- 1,200 a year, six to a pipe crawler: carries a rubber tyre and takes the drive from the axle.
- Datum: the axle's shoulder; outward is positive.
- Axle: 6.95 mm square, 5.5 mm long beyond the shoulder, M5 thread in its end, screw tightened to 3 N m. The shoulder is 10.2 mm across.
- A fixed seal boss, 29 mm diameter, ends at −1. The plate it stands on lies at −12.5.
- Tyre: bore 58.6 mm, to be stretched by 1.4 mm; it seats from −8 to +4.5 before clamping. A recess of 65.6 mm at its inner end is stretched alike. Six inner ribs, 6 mm round, centred on the 60 mm drum line at 30° and every 60°.
- An outer disc clamps the tyre at +4: bore 20 mm, 2 mm deep; six M2.5 screws on a 50 mm circle at 0° and every 60°.
- Torque up to 1.5 N m, in gritty sewage.

Torque, tyre and seal boss all have to share 14.5 mm of width. The hub is turned from 6061-T6, drilled, its flutes milled with a 6 mm end mill, then broached with a 7 mm square and anodised.

The square runs through the web. At 1.5 N m its flats see about 18 MPa. The M5 screw pulls with roughly 3 kN, which puts 100 MPa on the 30 mm² of shoulder, safe for this alloy.

Inside, a 30 mm recess passes over the seal boss with 0.5 mm all round and 1 mm at the end. Packed with grease, that gap is a labyrinth ahead of the seal.

The drum is 60 mm across with a 67 mm flange, 2.5 mm thick, at its inner end. It stops at +4, so the disc squeezes the tyre by 0.5 mm. Six flutes in the drum take the tyre's ribs; they sit midway between the disc's screw threads. A 20 mm pilot centres the disc.

CAD program (CadQuery, mm):

```python
"""Wheel hub. It seats on the shoulder round the axle's square. The recess, packed with grease, makes a labyrinth with the seal boss.
z runs outward from the crawler's middle plane; the brief's datum, the axle's shoulder, lies at z = 50.5."""

import math
import cadquery as cq

PITCH = {2: 0.4, 2.5: 0.45, 3: 0.5, 4: 0.7, 5: 0.8}
LEAD = 0.4  # lead-in chamfers
PLAY = 0.05  # of a spigot in its bore
BOSS_D = 29
BOSS_X = 49.5
TYRE_IN = 41
TYRE_OUT = 55
DRUM_D, FLANGE_D, FLANGE_T, TYRE_SQUEEZE = 60, 67, 2.5, 0.5
RIBS = 6
RIB_D = 6
HUB_IN, HUB_OUT = TYRE_IN - 1, TYRE_OUT - TYRE_SQUEEZE
HUB_RECESS, HUB_SEAT, HUB_PILOT, HUB_PILOT_L, SQUARE, SQUARE_PILOT = BOSS_D + 1, BOSS_X + 1, 20, 2, 7, 7.2
DISC_SCREWS = 6
DISC_CIRCLE = 50
DISC_TAP = 7


def polar(radius, angle):
    return radius * math.cos(math.radians(angle)), radius * math.sin(math.radians(angle))


def broken(corners):
    """The corners (u, v) of an outline; one written (u, v, c) is chamfered by c."""
    points = []
    for k, (u, v, *size) in enumerate(corners):
        for other in (corners[k - 1], corners[(k + 1) % len(corners)]) if size else ():
            share = size[0] / math.hypot(other[0] - u, other[1] - v)
            points.append((u + (other[0] - u) * share, v + (other[1] - v) * share))
        points += [] if size else [(u, v)]
    return points


def drilled(spots, d, depth):
    return cq.Workplane("XY", origin=(0, 0, HUB_OUT)).pushPoints(spots).circle(d / 2).extrude(-depth)


def core_depth(m, depth):
    return depth + 1.6 * PITCH[m]


def tapped(spots, m, depth):
    return drilled(spots, m, depth).union(drilled(spots, m - PITCH[m], core_depth(m, depth)))


HUB_OUTSIDE = [(FLANGE_D / 2, HUB_IN, 0.5), (FLANGE_D / 2, HUB_IN + FLANGE_T), (DRUM_D / 2, HUB_IN + FLANGE_T), (DRUM_D / 2, HUB_OUT, 1), ((HUB_PILOT - PLAY) / 2, HUB_OUT), ((HUB_PILOT - PLAY) / 2, HUB_OUT + HUB_PILOT_L - 0.1, LEAD)]
HUB_INSIDE = [(SQUARE_PILOT / 2, HUB_SEAT, 0.3), (HUB_RECESS / 2, HUB_SEAT), (HUB_RECESS / 2, HUB_IN, 1)]
RIB_SPOTS = [polar(DRUM_D / 2, 360 / RIBS * (k + 0.5)) for k in range(RIBS)]
SCREW_SPOTS = [polar(DISC_CIRCLE / 2, 360 / DISC_SCREWS * k) for k in range(DISC_SCREWS)]

end = HUB_OUTSIDE[-1][1]
result = (
    cq.Workplane("XZ")
    .polyline(broken([*HUB_OUTSIDE, (SQUARE_PILOT / 2, end), *HUB_INSIDE]))
    .close()
    .revolve(360, (0, 0, 0), (0, 1, 0))
    .cut(cq.Workplane("XY", origin=(0, 0, end)).rect(SQUARE, SQUARE).extrude(HUB_SEAT - end))
    .cut(tapped(SCREW_SPOTS, 2.5, DISC_TAP))
    .cut(drilled(RIB_SPOTS, RIB_D, HUB_OUT - HUB_IN - FLANGE_T))
)
```
